This case carries a bench-top cryopump and holds the crank, yoke and valve rockers (sweep Ø90) of its cold head in helium at 16 bar. We need 300 a year. Origin on the crank axis; y up, z toward the motor, bench at y −72.

- Cold finger, y 88: Ø60 spigot, 6.5 deep; four 5/16-18 screws, x ±35.5, z ±30; 40 bar.
- NEMA 34 motor, z 53; crank bearing 42 × 9, z 24.
- Motor can (Ø112 bore) and cover (Ø91.9 spigot): V-band joints, z ±48, Ø133 rims, 20°.
- Rod and guide-pin bushes: Ø16, x = z = 0, y 46–80 and −64 upward.
- M14 cartridges from y 80, at x/z: inlet −12/13 (gas port 18 down), exhaust 12/19, bypass 0/−19.
- M5 rocker screws: x ±26.5, y 22.5, z 22.
- Supply flange, 21 bar: x −56.6, y 70.3, z 13, facing 12° up.

Return gas leaves through the can.

The case has to keep helium in and hold the drive's bores in line. It is milled and turned from 6061-T6 plate, because wrought metal has no casting pores for helium to creep through.

The chamber is Ø92: the moving parts sweep Ø90, and the cover's spigot centres in the same bore. In front of it a 31 mm web, from z 22 to 53, carries the crank bearing, rocker screws and motor. Two Ø10 holes through the web lead the return gas into the can.

Both Ø16 bush bores are reamed in one line, since rod and guide pin would bind if they were offset.

The supply gallery is Ø5 and 46 mm long. Drilled square to the sloping side, it meets the inlet cartridge 19 mm below its top, beside the gas port.

At 40 bar the cold finger lifts with 2,827 mm² × 4 MPa = 11.3 kN, or 2.8 kN a screw, which 12 mm of engaged thread has to hold.

The part in FreeCAD (millimetres):

```python
"""Drive case."""

import FreeCAD as App
import Part
from FreeCAD import Vector
from math import cos, radians, sin, tan

PLAY = 0.05  # on radius, between the spigot and the motor can
EDGE = 0.5
GLAND = {1.5: (1.15, 2), 2: (1.5, 2.65), 3: (2.3, 4)}  # O-ring cord: depth and width of its room
AXIS_Z = 72
CASE_TOP = 160
SPIGOT_D = 60
BOLT_D = 7.94
BOLT_TAP = 15
BOLTS = [(x, y) for x in (-35.5, 35.5) for y in (-30, 30)]
CASE_R, CASE_HALF, CASE_SLOPE, CASE_EDGE, JOINT = 70, 38, 12, 1.5, 48
FOOT_SLOPE = 22  # the underside
CASE_H = CASE_TOP - AXIS_Z
RIM_R = 66.5
RIM_TIP = 3.5
RIM_ANGLE = 20
CAN_D = 120
CAN_T = 4
CAN_BORE = CAN_D - 2 * CAN_T
MOTOR_FACE, WEB, WEB_HOLE, CHAMBER_D, RECESS = 53, 22, 42, 92, 8
PILOT_D = 73
PILOT_H = 2
MOTOR_TAP = 12
PILOT_SEAT = PILOT_D + 0.2  # the main bearing centres the motor before its screws are tightened
MOTOR_SCREWS = [(x, y) for x in (-34.8, 34.8) for y in (-34.8, 34.8)]
RETURN_HOLE, RETURN_HOLES = 10, [(45, 0), (-45, 0)]
PORT_UP = 57
PORT_D = 5
PORT_RING = 8
PAD_TAP = 13
PAD_BOLTS = [(-19, 7), (17, -16)]
CAM_D = 37
BUSH_D = 16
GUIDE_FLOOR = 64
LOCK_UP = 51
LOCK_TAP = 19
LOCK_ACCESS = 5
LOCKS = [(0, LOCK_UP), (0, -LOCK_UP)]
ROCKER_H = 8
PIVOT_X = 28
LASH, PIVOT_OFF = 0.9, 1.5  # a quarter turn of an eccentric pivot either way changes the lash by 0.65
PIVOT_UP = (CAM_D + ROCKER_H) / 2
PIVOTS = [(side * (PIVOT_X - PIVOT_OFF), PIVOT_UP) for side in (1, -1)]  # their screws
PIVOT_TAP = 11
PIVOT_ACCESS = 8
INLET, EXHAUST, BYPASS = (-12, -13), (12, -19), (0, 19)  # seen from above
VALVE_BORES = [INLET, EXHAUST, BYPASS]
VALVE_THREAD = 14
VALVE_TAP = 7.8
VALVE_D = 11
VALVE_FOOT = 9.5
VALVE_HEAD = 9.5
VALVE_STEP = 21.5
LEAD_IN, LEAD_INS = 0.4, [*[(VALVE_D, xy, VALVE_HEAD) for xy in VALVE_BORES], (VALVE_FOOT, INLET, VALVE_STEP)]  # for the O-rings
VALVE_TOP = CASE_H - RECESS
STEM_L = VALVE_TOP - CAM_D / 2 - ROCKER_H - LASH


def hole(d, z0, z1, at=((0, 0),), place=App.Placement()):
    shape = Part.makeCompound([Part.makeCylinder(d / 2, z1 - z0, Vector(x, y, z0)) for x, y in at])
    shape.Placement = place
    return shape


def countersink(d, z, size, at=(0, 0), place=App.Placement()):
    """The 45 degree chamfer of a bore that opens at this height."""
    cone = Part.makeCone(d / 2, d / 2 + size, size, Vector(at[0], at[1], z - size))
    return cone.transformed(place.toMatrix())


def turn(*points):
    corners = [Vector(x, 0, z) for x, z in points]
    profile = Part.Face(Part.makePolygon(corners + corners[:1]))
    return profile.revolve(Vector(0, 0, 0), Vector(0, 0, 1), 360)


def ring_recess(bore, cord, z, way, place=App.Placement()):
    depth, width = GLAND[cord]
    z0, z1 = sorted((z, z + way * depth))
    return hole(bore + 2 * width, z0, z1, place=place)


def flank(r):
    """The thickness of a V rim at this radius."""
    return RIM_TIP + (RIM_R - r) * tan(radians(RIM_ANGLE))


def vee_rim(face, back):
    way = 1 if back > face else -1
    return turn((0, face), (RIM_R, face), (RIM_R, face + way * RIM_TIP), (CAN_D / 2, face + way * flank(CAN_D / 2)), (CAN_D / 2, back), (0, back))


DECK = App.Placement(Vector(0, 0, 0), App.Rotation(Vector(1, 0, 0), -90))  # the case seen from above
SIDE = (App.Placement(Vector(0, 0, 0), App.Rotation(Vector(0, 0, 1), -CASE_SLOPE))
        * App.Placement(Vector(-CASE_R, PORT_UP, -INLET[1]), App.Rotation(Vector(0, 1, 0), -90)))  # its supply port
GALLERY_L = (INLET[0] - SIDE.Base.x) / cos(radians(CASE_SLOPE))


def case_outline(z):
    def flank_ends(height, slope):
        """Where a flank leaves the round and where it ends, on the right."""
        return (CASE_R * cos(slope), CASE_R * sin(slope)), (CASE_R / cos(slope) - height * tan(slope), height)

    (x1, y1), (top_x, top_y) = flank_ends(CASE_H, radians(CASE_SLOPE))
    (x2, y2), (foot_x, foot_y) = flank_ends(AXIS_Z, radians(FOOT_SLOPE))
    top_right, top_left = Vector(top_x, top_y, z), Vector(-top_x, top_y, z)
    upper_right, upper_left = Vector(x1, y1, z), Vector(-x1, y1, z)
    lower_right, lower_left = Vector(x2, -y2, z), Vector(-x2, -y2, z)
    foot_right, foot_left = Vector(foot_x, -foot_y, z), Vector(-foot_x, -foot_y, z)
    curves = [
        Part.LineSegment(top_right, top_left),
        Part.LineSegment(top_left, upper_left),
        Part.Arc(upper_left, Vector(-CASE_R, 0, z), lower_left),
        Part.LineSegment(lower_left, foot_left),
        Part.LineSegment(foot_left, foot_right),
        Part.LineSegment(foot_right, lower_right),
        Part.Arc(lower_right, Vector(CASE_R, 0, z), upper_right),
        Part.LineSegment(upper_right, top_right),
    ]
    return Part.Face(Part.Wire([c.toShape() for c in curves]))


part = case_outline(-CASE_HALF).extrude(Vector(0, 0, 2 * CASE_HALF))
ends = [e for e in part.Edges if abs(e.CenterOfMass.z) > 1 and e.CenterOfMass.y < CASE_H - 1]
part = part.makeChamfer(CASE_EDGE, ends)
deck = [e for e in part.Edges if e.CenterOfMass.y > CASE_H - 0.001]
foot = [e for e in part.Edges if e.CenterOfMass.y < -AXIS_Z + 0.001 and abs(e.CenterOfMass.z) < 1]
part = part.makeChamfer(EDGE, deck + foot)

spigot_r = CAN_BORE / 2 - PLAY
spigot = turn((0, JOINT), (spigot_r, JOINT), (spigot_r, MOTOR_FACE - EDGE), (spigot_r - EDGE, MOTOR_FACE), (0, MOTOR_FACE))
for shape in vee_rim(JOINT, CASE_HALF), vee_rim(-JOINT, -CASE_HALF), spigot:
    part = part.fuse(shape)
part = part.removeSplitter()

holes = [
    # crank chamber and motor seat
    hole(CHAMBER_D, -JOINT, WEB),
    ring_recess(CHAMBER_D, 3, -JOINT, 1),
    hole(WEB_HOLE, WEB, MOTOR_FACE),
    hole(PILOT_SEAT, MOTOR_FACE - PILOT_H - 1, MOTOR_FACE),
    countersink(PILOT_SEAT, MOTOR_FACE, EDGE),
    countersink(WEB_HOLE, MOTOR_FACE - PILOT_H - 1, EDGE),
    hole(5, MOTOR_FACE - MOTOR_TAP, MOTOR_FACE, MOTOR_SCREWS),
    hole(RETURN_HOLE, WEB - 1, MOTOR_FACE, RETURN_HOLES),
    hole(5, WEB, MOTOR_FACE, PIVOTS),
    hole(PIVOT_ACCESS, WEB + PIVOT_TAP, MOTOR_FACE, PIVOTS),
    hole(4, 0, MOTOR_FACE, LOCKS),
    hole(LOCK_ACCESS, LOCK_TAP, MOTOR_FACE, LOCKS),
    # register, guide bores and valve bores; the exhaust and bypass bores open into the chamber
    hole(SPIGOT_D, VALVE_TOP, CASE_H, place=DECK),
    countersink(SPIGOT_D, CASE_H, 1, place=DECK),
    hole(BOLT_D, CASE_H - BOLT_TAP, CASE_H, BOLTS, DECK),
    hole(BUSH_D, -GUIDE_FLOOR, CASE_H, place=DECK),
    hole(VALVE_THREAD, VALVE_TOP - VALVE_TAP, CASE_H, VALVE_BORES, DECK),
    hole(VALVE_THREAD - 1, VALVE_TOP - VALVE_HEAD, CASE_H, VALVE_BORES, DECK),
    hole(VALVE_D, VALVE_TOP - VALVE_STEP, CASE_H, [INLET], DECK),
    hole(VALVE_FOOT, VALVE_TOP - STEM_L, CASE_H, [INLET], DECK),
    hole(VALVE_D, VALVE_TOP - STEM_L, CASE_H, [EXHAUST, BYPASS], DECK),
    *[countersink(d, VALVE_TOP - depth, LEAD_IN, xy, DECK) for d, xy, depth in LEAD_INS],
    # supply gallery to the inlet valve
    hole(PORT_D, -GALLERY_L, 0, place=SIDE),
    ring_recess(PORT_RING, 2, 0, -1, SIDE),
    hole(5, -PAD_TAP, 0, PAD_BOLTS, SIDE),
]
for shape in holes:
    part = part.cut(shape)

result = part.removeSplitter()
Part.show(result)
```
